When a book scanner's air jet throws a turned leaf aside, the leaf's corner can catch at the rear of the scanning head, where a sloping guide sheet ends beside a flat, upright aluminium face. Something should give the corner a smooth surface to slide over. With heights from the tip of the head's wedge and widths from its middle, the free face spans 70 to 106 mm in height and ends at 77 mm width. Its inner border is the guide sheet, 30 degrees from upright, which passes 38.7 mm width at 71 mm height; a side cover begins at 100 mm height. The only load is paper, millions of times. 30 a year.

Paper wears paint and anodising away, so I use bare stainless 304, laser-cut from 1.5 mm sheet. It is bonded flat to the aluminium face: with no load but paper, some 400 mm² of glue is ample, and there is no screw head for a leaf to catch.

The shape is a triangle, 33 mm wide at its foot and 26 mm high. Its inner edge leans 30 degrees like the guide sheet and runs about 2 mm beside it, so the strip between them is narrow and even. The outer edge slopes back towards the top, so a leaf's corner meets a slanting edge and is led along it.

The foot lies at 71 mm height and the point ends below 97, under the side cover. All three corners have a 1 mm radius, so that none can pierce a leaf. They round the outline only, and the laser leaves the rim of the free face sharp enough to nick paper, so this rim is deburred and rounded by 0.3 mm all round before the part is bonded.

The part in CadQuery (millimetres):

```python
"""Leaf deflector. The origin lies on the glued face, at the foot, 57 mm from the head's middle and 71 mm above its tip; x points outward, y up, and z away from the aluminium."""

import cadquery as cq

DEFLECTOR_T = 1.5

result = (
    cq.Workplane("XY")
    .polyline([(-16, 0), (17, 0), (-1, 26)])
    .close()
    .extrude(DEFLECTOR_T)
    .edges("|Z")
    .fillet(1)
    .faces(">Z")
    .edges()
    .fillet(0.3)  # leaves slide over this rim
)
```
